- A sheet-steel hood wraps round a painted tube frame without touching it at the sides. At four screws, this part fills the space so that tightening doesn't pull the hood's side flange inward.
- Tube's outer face: 537 mm from the centreline. Flange: 2 mm thick, inner face at 550 mm, with a 9 mm hole.
- An M8 x 30 button-head screw passes through flange and part into a threaded insert set flush in the tube, 11 mm across.
- Flange depth available round the screw: about 20 mm on the near side.
- Each point carries up to 250 N of the hood's weight. The screw is tightened lightly, to about 5 kN.
- The wagon is hosed down, and the air carries ammonia.
- 240 a year.

Length comes straight from the gap: 550 − 537 = 13 mm. The screw then reaches 30 − 2 − 13 = 15 mm into the insert.

I turn it from acetal rod. It sits on paint in a place that stays wet, and plastic neither rusts nor cuts through the paint as steel edges would. At 240 a year a mould would never pay.

The outside is 24 mm and the bore 9 mm. The ring has to bear on the tube wall round the 11 mm insert, and 24 mm gives it plenty beyond that. With 0.5 mm chamfers the end faces measure 337 mm², so 5 kN presses with 15 MPa, low enough for acetal to hold without creeping much. Friction from that clamping carries the 250 N, and the screw isn't left to bend over the gap. 12 mm of radius fits the flange's 20 mm.

CAD program (CadQuery, mm):

```python
"""Hood spacer."""

import cadquery as cq

web_x = 477
rib_depth = 60
out_x = web_x + rib_depth
skin_t = 2
hood_x = 552

lead = 0.5
inner = 9
outer = 24
length = hood_x - skin_t - out_x

result = (
    cq.Workplane("XY")
    .circle(outer / 2)
    .circle(inner / 2)
    .extrude(length)
    .edges("%CIRCLE")
    .chamfer(lead)
)
```
